A drone's tank hangs on two horizontal rails, and each rail end is held by a leg. Design the joint between rail and leg.

Take the crossing of the two axes as datum; they are at right angles.
- The leg is an 18 mm tube that passes right through. It has a 3.4 mm cross hole 21 mm above the datum, parallel to the rail.
- The rail is an 18 mm tube that ends 11 mm from the leg's axis. Its 3.4 mm cross hole is 26 mm from that axis, square to both tubes.
- The joint slides over the leg's end during assembly.
- In a hard landing the rail pushes down along the leg with up to 220 N.
- Rain, road salt and cleaning liquid.
- 200 a year.

Two crossing bores with a thin floor between them would take several set-ups to machine. At 200 a year I print the tee in PA12 powder, which needs no mould and does not corrode.

Both bores are 18.3 mm, so the 18 mm tubes slide in as printed. The leg's sleeve runs from 15 mm below the rail's axis to 28 mm above it, far enough to surround the upper hole. The rail's sleeve is 38 mm long from the leg's axis. Its floor at 11 mm leaves 1.85 mm of nylon between the tubes.

The sleeves are about 24 mm across. At each cross hole an 8 mm pad widens the tee to 30 mm, which gives screw head and nut a flat seat. It also lengthens the bearing on an M3 bolt to 5.85 mm a side, so 220 N presses the nylon with 220 / (2 x 5.85 x 3) = 6 MPa.

The part in CadQuery (millimetres):

```python
"""Rail tee. Origin where the two axes cross; x runs up the leg, z along the rail."""

import cadquery as cq

M3_CLEAR = 3.4
TEE_D, TEE_RUN, TEE_BRANCH, TEE_BORE, TEE_FLOOR, TEE_BOLT_Z, TEE_PAD_D = 24, 30, 38, 18.3, 11, 26, 8
TEE_PIN_UP = 21  # above the rail the leg is pinned fore and aft, through the fibres that a landing does not strain

TEE_PAD_W = TEE_D + 6
run_to = TEE_PIN_UP + 7

run = cq.Workplane("YZ", origin=(-TEE_RUN / 2, 0, 0))
branch = cq.Workplane("XY")
run_pin = cq.Workplane("XY", origin=(TEE_PIN_UP, 0, 0))
branch_pin = cq.Workplane("XZ", origin=(0, 0, TEE_BOLT_Z))
pins = [run_pin, branch_pin]

part = run.circle(TEE_D / 2).extrude(TEE_RUN / 2 + run_to)
part = part.union(branch.circle((TEE_D - 0.4) / 2).extrude(TEE_BRANCH))
for pin in pins:
    part = part.union(pin.circle(TEE_PAD_D / 2).extrude(TEE_PAD_W / 2, both=True))

part = part.cut(run.circle(TEE_BORE / 2).extrude(TEE_RUN / 2 + run_to))
part = part.cut(branch.workplane(offset=TEE_FLOOR).circle(TEE_BORE / 2).extrude(TEE_BRANCH))
for pin in pins:
    part = part.cut(pin.circle(M3_CLEAR / 2).extrude(TEE_PAD_W / 2, both=True))

result = part
```
